Some links of a wearable drilling arm are pairs of thin plates. This piece holds the two plates of a pair apart and ties them together.

- The plates are 3.04 mm thick, with their inner faces 18 mm apart.
- At each place both plates have a 3.4 mm hole, countersunk at 90° to 6.8 mm on the outer face.
- Nothing may stand out past the outer faces, since other plates sweep over them with 0.46 mm to spare.
- The closest places are 10 mm apart, centre to centre.
- Other pieces keep the plates in line.
- At one place a cord's eye also hangs on the piece, 1 mm from a plate, and pulls sideways with 325 N.
- It works indoors, in aluminium dust.
- 65 are needed a year, 13 for each suit.

The job is a fixed length with a thread at each end, so this is a plain round turned from 6061-T6 bar, 18 mm long.

It is tapped M3 right through. A countersunk screw enters from each side and lies flush, which the sweeping plates demand. An 8 mm screw leaves 5 mm of thread in the spacer, and the two do not meet.

The outside is 6 mm. That leaves a 1.5 mm wall round the thread and 4 mm between the closest neighbours. Where the cord pulls, 325 N at 1 mm from the plate bends this section with only about 16 MPa, so one size serves all thirteen places. No pegs are needed, because other pieces align the plates. Small chamfers at both ends take off the burrs, so that the faces seat flat.

The model, in build123d:

```python
"""Slim spacer."""

from build123d import *

LEAD_IN = 0.4
INNER_GAP = 18
SLIM_SPACER_D = 6


def half_section(profile):
    """The half section of a turned piece, from its (radius, z) points."""
    with BuildSketch(Plane.XZ) as flat:
        Polygon((0, profile[0][1]), *profile, (0, profile[-1][1]), align=None)
    return flat.sketch


def stepped(start, *steps):
    """The profile of a shaft from its (diameter, end) steps, with a lead-in at every outer corner."""
    points, radii = [], [0, *[d / 2 for d, _ in steps], 0]
    for k, (d, end) in enumerate(steps):
        for z, way, beside in ((start, 1, radii[k]), (end, -1, radii[k + 2])):
            edge = min(LEAD_IN, (d / 2 - beside) / 2, (end - start) / 4)
            points += [(d / 2 - edge, z), (d / 2, z + way * edge)][::way] if edge > 0.1 else [(d / 2, z)]
        start = end
    return points


SLIM_SPACER = stepped(0, (SLIM_SPACER_D, INNER_GAP))
profile = SLIM_SPACER
bore = 3

with BuildPart() as piece:
    revolve(half_section(profile), Axis.Z)
    if bore:
        Hole(bore / 2)

result = piece.part
```
